- Couples two 40 mm pistons and leads compressed air from under the lower one to under the upper one.
- Datum: the lower piston's seat, z = 0, z up. The upper piston's seat is at z = 39.
- Both pistons have M6 × 0.75 threads and a 9 mm pilot, 1.5 mm deep, at the seat. The lower thread is open to the air supply and may be filled for 9.5 mm. The upper one is blind, tapped 9.2 mm deep.
- A 5 × 1 O-ring must fit round the stem just below z = 0, in a counterbore of the lower piston, 6.5 mm wide and 1.4 mm deep.
- The air must come out between z = 34.5 and 37.5, in a recess of the upper piston.
- Between the pistons the stem slides 20 mm through a fixed wall with a 9 × 2 O-ring.
- Load: 1005 N of compression at 8 bar. Air flow: 119 cm³/s.
- 400 a year, in filtered air that may be damp.

Damp air and a sliding seal call for a smooth stem that doesn't rust. I turn it from stainless 303, which cuts cleanly, and grind the shaft to 8.96 mm for the O-ring.

A 3 mm bore runs the full 56 mm. At 119 cm³/s the air moves at 17 m/s. A 2.5 mm cross hole at z = 36 breaks out on both sides, and its two mouths together have more area than the bore. It is also the weakest place of the shaft: 40 mm² remain, so 1005 N gives 25 MPa.

The shoulders carry the push and the threads only hold the pistons on. The lower end is 9 mm long and the upper 8 mm. Behind each shoulder a 4.9 mm relief, 1.3 mm wide, lets the thread run out. At the lower end the same relief takes the small O-ring.

CAD program (CadQuery, mm):

```python
"""Stem. Couples the pistons and leads the closing air under the upper one"""

import cadquery as cq

M6_FINE = (6, 0.75, 5.25)
LEAD_IN, EDGE_BREAK = 0.5, 0.3
STROKE = 20
ROOM_OPEN = 0.5  # the pistons stay this far from their floors
SEAM_Z = 46.5
FLOOR_Z = 10.5
SPIGOT_H = 2
DIVIDER_H = 6
LOWER_PISTON_H = 11
PILOT_DEPTH = 1.5
UPPER_RECESS_H = 3
STEM_NOMINAL, STEM_D, STEM_BORE, STEM_CROSS_D = 9, 8.96, 3, 2.5
STEM_LOWER_END, STEM_UPPER_END, STEM_RELIEF_D, STEM_RELIEF_W = 9, 8, 4.9, 1.3
DIVIDER_Z = SEAM_Z + SPIGOT_H
LOWER_PISTON_Z = FLOOR_Z + ROOM_OPEN + STROKE
UPPER_PISTON_Z = DIVIDER_Z + DIVIDER_H + ROOM_OPEN + STROKE
STEM_Z = LOWER_PISTON_Z + LOWER_PISTON_H - PILOT_DEPTH
STEM_L = UPPER_PISTON_Z + UPPER_RECESS_H + PILOT_DEPTH - STEM_Z
STEM_CROSS_Z = STEM_L - PILOT_DEPTH - UPPER_RECESS_H / 2


def stud_end(thread, length, relief_d, relief_w, shaft_d):
    """A threaded end as (radius, distance from its shoulder), from the shaft to the tip."""
    r = thread[0] / 2
    return [(shaft_d / 2, -EDGE_BREAK), (shaft_d / 2 - EDGE_BREAK, 0), (relief_d / 2, 0), (relief_d / 2, relief_w), (r, relief_w), (r, length - LEAD_IN), (r - LEAD_IN, length)]


lower = stud_end(M6_FINE, STEM_LOWER_END, STEM_RELIEF_D, STEM_RELIEF_W, STEM_D)
upper = stud_end(M6_FINE, STEM_UPPER_END, STEM_RELIEF_D, STEM_RELIEF_W, STEM_D)
stem = (
    cq.Workplane("XZ")
    .polyline([(0, -STEM_LOWER_END), *[(r, -s) for r, s in reversed(lower)], *[(r, STEM_L + s) for r, s in upper], (0, STEM_L + STEM_UPPER_END)])
    .close()
    .revolve(360, (0, 0, 0), (0, 1, 0))
    .faces(">Z")
    .workplane(origin=(0, 0, 0))
    .hole(STEM_BORE)
)
cross_hole = (
    cq.Workplane("YZ", origin=(0, 0, STEM_CROSS_Z))
    .circle(STEM_CROSS_D / 2)
    .extrude(STEM_NOMINAL / 2, both=True)
)

result = stem.cut(cross_hole)
```
